- The turning cover of a slew drive: the customer's load bolts down on it, and a seal runs on its rim.
- Heights count from the drive's base. The plate rests at z = 116 on a toothed ring of 425 mm bore, whose collar below that face is 501.8 mm across.
- The load's seat is 430 to 515 mm across. Its 20 M16 bolts on 479.4 mm, every 18° from 0°, pass through into the ring.
- The ring has three M6 threads on the same circle, at 81°, 243° and 333°, and a grease nipple at 99° whose head ends at z = 123.5.
- An O-ring of 3 mm cord seals against the collar at z = 111.
- The fixed seal's lip, 519.6 mm in free bore, touches at z = 118 to 119. The plate enters it from above.
- The upper face may stand no higher than z = 140.
- It passes on 72.3 kN m and must come off for service. Outdoors; 2,000 a year.

The bolts clamp this plate flat between load and ring, so it works mainly in compression and plain S355 is enough. A rolled ring wastes less than a disc cut from plate. It is turned, drilled, zinc plated and painted black, but the seal's track, the skirt's bore and both clamped faces stay free of paint. Between the clamped faces it would creep and slacken the bolts, whose grip passes on the torque; in the skirt it would use up the play.

The plate is 10 mm thick, which puts the output face at z = 126. A skirt of 502 mm bore reaches down to z = 106 and centres on the collar with 0.2 mm of play. Its groove squeezes the O-ring's cord to 2.3 mm.

The rim is 522 mm across, so the lip bends by 1.2 mm. Its lowest 7 mm taper at 20° to about 517 mm, less than the lip's free bore, and the plate slides in without folding it.

The M6 heads sink below the face. Their holes carry M8 threads, so three M8 screws can jack the plate off. A 20 mm hole reaches the nipple.

The part in OpenSCAD (millimetres):

```openscad
// Top plate.

$fn = 96;

HEIGHT = 126;
WHEEL_BORE = 425;
PLATE_D = 522;
WHEEL_TOP = 116;
SKIRT_BORE = 502;  // the plate's skirt centres on the wheel's collar
SKIRT_Z = 106;
COLLAR_D = 501.8;
EDGE = 1;  // chamfers on the rings
BREAK = 0.4;  // and on the other cut edges that a hand meets
LEAD_IN = 20;
SKIRT_LEAD = 7;
BOLTS = 20;
BOLT_CLEAR = 17.5;
LOAD_CIRCLE = 479.4;
PLATE_SCREW_ANGLES = [81, 243, 333];
PORT_ANGLE = 99;
PORT_D = 20;
RING_GROOVE_W = 4;
RING_GROOVE_DEPTH = 2.3;
PLATE_RING_Z = 111;
PLATE_SCREW_CLEAR = 8;  // its holes are tapped M8 to jack the plate off
PLATE_SCREW_BORE = 11;
PLATE_SCREW_SINK = 6.2;

RING_FN = 360;
eps = 0.01;

BOLT_ANGLES = [for (k = [0 : BOLTS - 1]) 360 * k / BOLTS];

module on_circle(d, angles, z) {
    for (a = angles)
        rotate([0, 0, a]) translate([d / 2, 0, z]) children();
}

// Breaks the mouth of a hole under z = 0.
module countersink(d) {
    r = d / 2 + BREAK;
    translate([0, 0, -r]) cylinder(h = r + eps, r1 = 0, r2 = r + eps);
}

module through_hole(d, depth) {
    translate([0, 0, -depth - eps]) cylinder(h = depth + 2 * eps, d = d);
    countersink(d);
}

module screw_hole(depth) {
    through_hole(PLATE_SCREW_CLEAR, depth);
    translate([0, 0, -PLATE_SCREW_SINK])
        cylinder(h = PLATE_SCREW_SINK + eps, d = PLATE_SCREW_BORE);
    countersink(PLATE_SCREW_BORE);
}

module top_plate_section() {
    a = WHEEL_BORE / 2;
    b = PLATE_D / 2;
    s = SKIRT_BORE / 2;
    polygon([
        [a, WHEEL_TOP], [s, WHEEL_TOP],
        [s, SKIRT_Z + EDGE], [s + EDGE, SKIRT_Z],
        [b - SKIRT_LEAD * tan(LEAD_IN), SKIRT_Z], [b, SKIRT_Z + SKIRT_LEAD],
        [b, HEIGHT - EDGE], [b - EDGE, HEIGHT],
        [a + EDGE, HEIGHT], [a, HEIGHT - EDGE]
    ]);
}

module plate_groove() {
    translate([COLLAR_D / 2, PLATE_RING_Z - RING_GROOVE_W / 2])
        square([RING_GROOVE_DEPTH, RING_GROOVE_W]);
}

module plate() {
    thickness = HEIGHT - WHEEL_TOP;
    difference() {
        rotate_extrude($fn = RING_FN)
            difference() {
                top_plate_section();
                plate_groove();
            }
        on_circle(LOAD_CIRCLE, BOLT_ANGLES, HEIGHT) through_hole(BOLT_CLEAR, thickness);
        on_circle(LOAD_CIRCLE, [PORT_ANGLE], HEIGHT) through_hole(PORT_D, thickness);
        on_circle(LOAD_CIRCLE, PLATE_SCREW_ANGLES, HEIGHT) screw_hole(thickness);
    }
}

plate();
```
